A spool of carbon fibre turns on a fixed horizontal spindle in a printer's 50 °C chamber, and this part keeps it there, pressed 0.3 mm into a felt drag washer at its far side; the user takes it off with the fingers of one hand at every spool change. Measured from the spindle's free end, a magnet of 12 mm diameter lies 3 mm deep in a 12.2 mm pocket, and the spool's web ends flush with the spindle, as a ring from 32 to 42 mm in diameter at the bottom of a recess 42 mm wide and 16 mm deep. The yearly need is 600.

The magnet can hold the spool without a thread or latch, provided that the cap itself is magnetic. It is therefore steel, in a free-cutting grade because it is turned all over, and blackened.

A 12 mm spigot, 3 mm long, reaches down to the magnet's face, so no air gap weakens the pull. With 0.1 mm of play all round in the pocket it also centres the cap, and its chamfer helps it in.

The rim is 38 mm across. It laps the spool's web by 3 mm all round and clears the recess by 2 mm. Because the spigot stops on the magnet, the rim's position fixes how far the felt is squeezed.

A 14 mm knob leaves 14 mm all round for fingertips. The cap stands 10 mm high, so it stays 6 mm inside the recess.

The model, in CadQuery:

```python
"""Spindle cap."""

import cadquery as cq

MAGNET_D = 12
MAGNET_T = 3

rim, rim_t, knob, height = 38, 2.5, 14, 10

# The magnet draws the spigot in, so that the rim presses the spool onto the felt; the knob pulls it off
result = (
    cq.Workplane("XY")
    .workplane(offset=-MAGNET_T)
    .circle(MAGNET_D / 2)
    .extrude(MAGNET_T)
    .faces("<Z")
    .chamfer(0.5)
    .union(cq.Workplane("XY").circle(rim / 2).extrude(rim_t).faces(">Z").chamfer(0.5))
    .union(cq.Workplane("XY").circle(knob / 2).extrude(height).faces(">Z").chamfer(1))
)
```
